On a conveyor of adjustable width, one rail stands still and the other slides away from it on round guides, moved by screws. This part stands on the machine's deck and carries the still rail, one guide's end and one screw's bearing. Datum: deck surface, guide axis, and the rail's outer face.

- Guide: 20 mm h6 shaft, 41 mm above the deck; it must not turn or creep.
- Screw: parallel to the guide, same height, 95 mm to its left, in a 12 × 28 × 8 mm ball bearing. A hub on its end starts 21 mm in front of the rail's face.
- Rail: its top is 152 mm above the deck. It takes M5 screws 112 and 142 mm up, 10 and 40 mm left of the guide.
- Deck: M8 screws from below, 107 mm left and 13 mm right of the guide, 10 mm in front of the rail's face.
- Loads: 200 N down; 200 N sideways on the rail at 127 mm height.
- 240 a year; solvent mist.

Guide and screw bind unless they stay parallel, so both seats belong in one solid piece, bored in one set-up. Aluminium 6061-T6 plate mills quickly and does not rust in the mist.

The block is 20 mm thick, which leaves 1 mm to the hub. The foot is 145 mm wide and 67 mm high. It has a through bore for the guide, an M5 set screw from the side to hold it, and an 8 mm deep seat for the bearing, with a 22 mm hole behind it that leaves a shoulder. Two M8 threads in the underside take the deck screws.

Only a 50 mm neck rises to the rail. Pushed with 200 N, 60 mm above its root, it sees 12,000 N mm / 3,333 mm³ = 3.6 MPa. Radii of 12 mm ease the corners. The four rail screws sink into counterbores, clear of anything in front.

The part in FreeCAD (millimetres):

```python
"""Fixed block. Origin on the rail's outer face, under the middle of the neck: 41 above the deck, 25 left of the guide's axis. y points to the rail, z up."""

import FreeCAD as App
import Part
from FreeCAD import Vector

DOWN = Vector(0, 0, -1)
FRONT = Vector(0, -1, 0)
RIGHT = Vector(1, 0, 0)
PITCH = {2.5: 0.45, 3: 0.5, 4: 0.7, 5: 0.8, 6: 1, 8: 1.25, 12: 1.75, 16: 2}  # ISO 261 coarse
CLEAR = {3: 3.4, 4: 4.5, 5: 5.5, 6: 6.6, 8: 9}  # ISO 273 medium
SEAM_Z = 745
PLATFORM_T = 8
DECK_Z = SEAM_Z + PLATFORM_T
TRACK_Z = 880
TRACK_H = 50
SLOT_ROWS = (-15, 15)
CLAMP_SCREWS = (-15, 15)
BEARING_PRESS = 0.01
SCREW_U = -70
GUIDE_U = 25
WIDTH_Z = 794
BLOCK_ENDS, BLOCK_T, BLOCK_NECK, BLOCK_BOLTS = (SCREW_U - 25, GUIDE_U + 25), 20, 50, (-82, 38)
GUIDE_D = 20
WIDTH_BEARING = (12, 28, 8)


def holes(places, way, d, depth):
    """Holes into the face that looks along way."""
    return [Part.makeCylinder(d / 2, depth, p, way * -1) for p in places]


def tapped(places, way, d, depth, pitch=None):
    """Blind threads, with the tap drill three pitches deeper."""
    pitch = pitch or PITCH[d]
    return holes(places, way, d, depth) + holes(places, way, round(d - pitch, 1), depth + 3 * pitch)


def bearing_seat(at, way, d, depth):
    """A bored seat with its lead-in."""
    return holes([at], way, d, depth) + [Part.makeCone(d / 2 + 0.5, d / 2, 0.5, at, way * -1)]


def block(y0, z0, neck):
    """The block with its rounded corners, from y0 to y0 + BLOCK_T."""
    (left, right), top = BLOCK_ENDS, 26

    def corners(shape):
        """The edges along y, each with its x and z."""
        middles = [(e, e.CenterOfMass) for e in shape.Edges]
        return [(e, c.x, c.z) for e, c in middles if abs(c.y - y0 - BLOCK_T / 2) < 0.01]

    body = Part.makeBox(right - left, BLOCK_T, top - z0, Vector(left, y0, z0))
    if neck:
        height = TRACK_Z + TRACK_H / 2 - WIDTH_Z
        body = body.fuse(Part.makeBox(BLOCK_NECK, BLOCK_T, height, Vector(-BLOCK_NECK / 2, y0, 0))).removeSplitter()
        body = body.makeFillet(12, [e for e, x, z in corners(body) if abs(x) < BLOCK_NECK / 2 + 1 and 0 < z < top + 1])
    return body.makeFillet(3, [e for e, x, z in corners(body) if not left + 1 < x < right - 1 and z > 0 or z > 100])


def track_bolts(y, way):
    places = [Vector(u, y, TRACK_Z + v - WIDTH_Z) for u in CLAMP_SCREWS for v in SLOT_ROWS]
    return holes(places, way, CLEAR[5], BLOCK_T) + holes(places, way, 10, 8)


hand = -1

foot, inner = DECK_Z - WIDTH_Z, Vector(0, -hand, 0)
stand = block(min(0, hand * BLOCK_T), foot, neck=hand < 0)

cuts = bearing_seat(Vector(GUIDE_U, 0, 0), inner, GUIDE_D, BLOCK_T)
cuts += bearing_seat(Vector(SCREW_U, 0, 0), inner, WIDTH_BEARING[1] - BEARING_PRESS, WIDTH_BEARING[2])
cuts += holes([Vector(SCREW_U, 0, 0)], inner, WIDTH_BEARING[1] - 6, BLOCK_T)
cuts += holes([Vector(BLOCK_ENDS[1], hand * BLOCK_T / 2, 0)], RIGHT, 5, BLOCK_ENDS[1] - GUIDE_U)
cuts += tapped([Vector(u, hand * BLOCK_T / 2, foot) for u in BLOCK_BOLTS], DOWN, 8, 19)
if hand < 0:
    cuts += track_bolts(-BLOCK_T, FRONT)

for tool in cuts:
    stand = stand.cut(tool)

result = stand.removeSplitter()
Part.show(result)
```
